Tighten a moulded coil former on its laminated steel leg so that it cannot hum or shift.

The leg is 60 wide. Above and below it the former's bore leaves a gap, 60 wide, open at both ends of the former. At the mouth the gap is 1.26 high; it narrows at 0.5° to 0.5 near the middle, 87 mm in. One piece goes into each gap from each end, so two meet in one gap and must not touch. The yoke in front is level with the leg, so the way in is straight. At each mouth a ledge of the former reaches 8 mm out along the yoke, 2 mm clear of it.

The piece must insulate, bear being driven in, and hold its thickness at 120 °C and through a varnish bake. Nothing may stand out past the former's end. Each transformer takes eight, which makes 12,000 a year.

A flat packing would touch only at the narrow end of this gap, so the piece has the gap's own taper of 0.5°. It goes from 1.26 mm at the mouth to 0.60 mm at its tip and bears over all the 75 mm that lie inside the former. So slight a taper holds by friction until the varnish sets.

I use G10 glass laminate, which insulates, stands the bake and does not creep like a plain thermoplastic. Pieces are sawn across a strip that is already bevelled, so one long bevel serves many wedges and no mould has to fill a 0.6 mm edge.

With 75 mm of each inside the former, two wedges from opposite ends stay 29 mm apart. The width of 50 mm leaves 5 mm at each side of the leg, clear of the bore's rounded corners. A wedge that ended at the mouth would lie 8 mm behind the ledge's edge, where neither hammer nor saw reaches it. So the thick end runs on 20 mm past the mouth on the same taper, which makes the wedge 95 mm long and 1.43 mm thick. That still passes the 2 mm beside the ledge, and 12 mm stands out to be struck. After driving, and before the foot rails go on, the end is cut flush with the ledge's edge.

The part in build123d (millimetres):

```python
"""Wedge."""

from math import radians, tan
from build123d import *

DRAFT = 0.5
LEAN = tan(radians(DRAFT))
WEDGE_L, WEDGE_W, WEDGE_GAP = 75, 50, 0.5
WEDGE_END = 20  # past the mouth, to be struck and then cut off at the ledge's edge
WAIST = 5
BOBBIN_L = 179


def wedge_section():
    thick = WEDGE_GAP + LEAN * (BOBBIN_L - WAIST) / 2
    return [(-WEDGE_L, 0), (WEDGE_END, 0), (WEDGE_END, thick + LEAN * WEDGE_END), (-WEDGE_L, thick - LEAN * WEDGE_L)]


with BuildPart() as wedge:
    with BuildSketch(Plane.XZ):
        Polygon(*wedge_section(), align=None)
    extrude(amount=WEDGE_W / 2, both=True)

result = wedge.part
```
